The two seats of a wearable chair are tied by a link with a hollow, elastic 14 mm ball at each end, and this part is the upper jaw over one of them, whose 8 mm neck swings up to 27° every way. Measured from the ball's centre, the lower jaw's two bosses end 5.25 mm up and have pilot holes for 2.9 mm screws, one 12 mm forward and 2 mm toward the neck, the other 5.4 mm back and 9 mm away from it; that jaw reaches 17 mm forward, 9 mm back and 7.5 mm toward the neck, and a wall stands 14 mm off on the far side. Wear puts about 30 N on the ball, an overload of about 130 N has to draw it out between the closed jaws without harm to them, and 20,000 are needed a year.

The ball is meant to give way and the jaw is not, so the cap is stiff PA6-GF30. It is a flat plate on the two bosses, injection moulded and parted at its seat, with 2° of taper on its sides.

With the seat 5.25 mm above the ball's centre, the 14 mm ball lies 1.75 mm deep in the cap: enough to hold it in wear, and shallow enough for it to squeeze out with the screws still tight. The pocket has 0.1 mm of clearance all round.

The neck sets the thickness. Its 27° funnel rises 2.35 mm into the plate at the cap's tip, so the plate is 3.4 mm thick: 1 mm remains over the funnel, and 1.55 mm remain over the ball. The tip lies 6 mm from the ball's centre, 1.5 mm short of the lower jaw's. Level with that, the funnel would rise 3.1 mm and leave an edge of only 0.3 mm, too thin for glass-filled nylon to fill soundly or for the neck to lean on in an overload. Two 3.2 mm holes pass the screws. The edge stays about 0.2 mm off the wall, and the outer corners are rounded to 7 and 4 mm.

The part in CadQuery (millimetres):

```python
"""Ball cap left. The upper jaw. Its two screws stand on either side of the ball, which snaps in and out with the cap in place.
The origin is on the chair's knee axis, in the middle of the left leg, with x to the rear and z up; the ball's centre lies at BALL_AT, and its neck points to +y."""

import math
import cadquery as cq

BALL_AT = (284, 21, -6.8)
BALL_D = 14
NECK_D = 8
JAW_GAP = 10.5
BALL_SWING = 27
BLOCK_X = (267, 293)
BLOCK_Y = 6.9
CAP_TIP = 27  # 1.5 short of the lower jaw's, so that 1 remains over the neck's funnel
CAP_T, CAP_SCREWS = 3.4, [(272, 23), (289.4, 12)]


def ball_seat():
    """The ball's room between the jaws, with a funnel in which its neck swings."""
    swing = math.radians(BALL_SWING)
    flare = lambda y: (y * math.tan(swing) + (NECK_D / 2 + 0.05) / math.cos(swing), y)
    funnel = (
        cq.Workplane("XY")
        .polyline([(0, 1), flare(1), flare(BALL_D), (0, BALL_D)])
        .close()
        .revolve(360, (0, 0, 0), (0, 1, 0))
    )
    ball = cq.Workplane("XY").sphere(BALL_D / 2 + 0.1, direct=(0, 1, 0))
    return funnel.union(ball)


seat = BALL_AT[2] + JAW_GAP / 2
(x0, x1), root = BLOCK_X, BLOCK_Y + 0.3

cap = (
    cq.Workplane("XY", origin=(0, 0, seat))
    .moveTo(x0 + 1, root)
    .lineTo(x1 - 1, root)
    .tangentArcPoint((x1, root + 1), relative=False)
    .lineTo(x1, CAP_TIP - 7)
    .tangentArcPoint((x1 - 7, CAP_TIP), relative=False)
    .lineTo(x0 + 4, CAP_TIP)
    .tangentArcPoint((x0, CAP_TIP - 4), relative=False)
    .lineTo(x0, root + 1)
    .tangentArcPoint((x0 + 1, root), relative=False)
    .close()
    .extrude(CAP_T, taper=2)
)

screws = (
    cq.Workplane("XY", origin=(0, 0, seat))
    .pushPoints(CAP_SCREWS)
    .circle(1.6)
    .extrude(CAP_T)
)

result = cap.cut(screws).cut(ball_seat().translate(BALL_AT))
```
